Where the 82.55 mm anodised mast of an indoor robot's lift leaves its tower, a ring must damp the mast's sway and catch it under a push of about 200 N, without forcing it off the line set by a separate rail, which may lie up to 1.5 mm off centre. Taking the tower's top plate as datum, the plate is 6.35 mm thick with a 99 mm opening; four 6 mm shoulder screws, 10 mm long under the head, stand on a 120 mm circle, each with an 18 x 1.6 mm washer and a spring that gives 15 N at 2.4 mm; and a cover lies 27.3 mm above the plate. A felt ring, 90 mm outside and 3 mm thick, has to sit at the top to wipe the mast, which slides 500 mm; 200 a year.

The ring has to float, so nothing may clamp it. Its flange is 6 mm thick, which leaves exactly 2.4 mm above each washer for the spring. The four springs press it down with 60 N, and friction under the flange damps the sway.

The screw holes are 9.5 mm, so the ring can shift 1.75 mm on the 6 mm shoulders. Its 95.8 mm spigot meets the plate's opening after 1.6 mm. A push therefore goes into the plate and not into the screws.

Acetal slides dry on the anodised tube. The bore is 82.95 mm, 0.2 mm clear all round, and about 38 mm long below the felt, so 200 N gives less than 0.1 MPa. The sleeve rises 26.8 mm, just under the cover, with a 3 mm pocket for the felt. Its outside is 96 mm, which leaves 3 mm to the washers and keeps them free while the ring floats. It is turned from tube, then drilled in a jig.

The model, in CadQuery:

```python
"""Guide bush."""

import cadquery as cq

PLATE = 6.35
LEAD_IN = 0.5
WALL = 4
TOP_Z = 1013
DECK_Z = 185
DECK_TOP = DECK_Z + PLATE
MAST_D = 82.55
TOWER_H = 784
TOWER_TOP = DECK_TOP + TOWER_H
GUIDE_D, GUIDE_PLAY, FELT_T = 96, 0.4, 3
GUIDE_FLANGE = (68, 6)
GUIDE_FLOAT = 1.75
GUIDE_SHOULDER = (6, 10)
GUIDE_HOLE = GUIDE_SHOULDER[0] + 2 * GUIDE_FLOAT
GUIDE_H = TOP_Z - WALL - 0.5 - TOWER_TOP - PLATE
GUIDE_BORE = (MAST_D + GUIDE_PLAY) / 2
GUIDE_BUSH = [(GUIDE_BORE, -14), (GUIDE_D / 2 - 0.1, -14), (GUIDE_D / 2 - 0.1, 0), (GUIDE_FLANGE[0], 0), GUIDE_FLANGE, (GUIDE_D / 2, GUIDE_FLANGE[1]),
              (GUIDE_D / 2, GUIDE_H), (45, GUIDE_H), (45, GUIDE_H - FELT_T), (GUIDE_BORE, GUIDE_H - FELT_T)]


def make_guide_bush():
    bush = cq.Workplane("XZ").polyline(GUIDE_BUSH).close().revolve(360, (0, 0, 0), (0, 1, 0))
    # lead-ins at both ends of the bore and round the outside of the lower end
    bush = bush.edges(cq.selectors.RadiusNthSelector(0)).chamfer(LEAD_IN)
    bush = bush.faces("<Z").edges(cq.selectors.RadiusNthSelector(-1)).chamfer(LEAD_IN)
    holes = (
        cq.Workplane("XY")
        .polarArray(60, 45, 360, 4)
        .circle(GUIDE_HOLE / 2)
        .extrude(GUIDE_FLANGE[1])
    )
    return bush.cut(holes)


result = make_guide_bush()
```
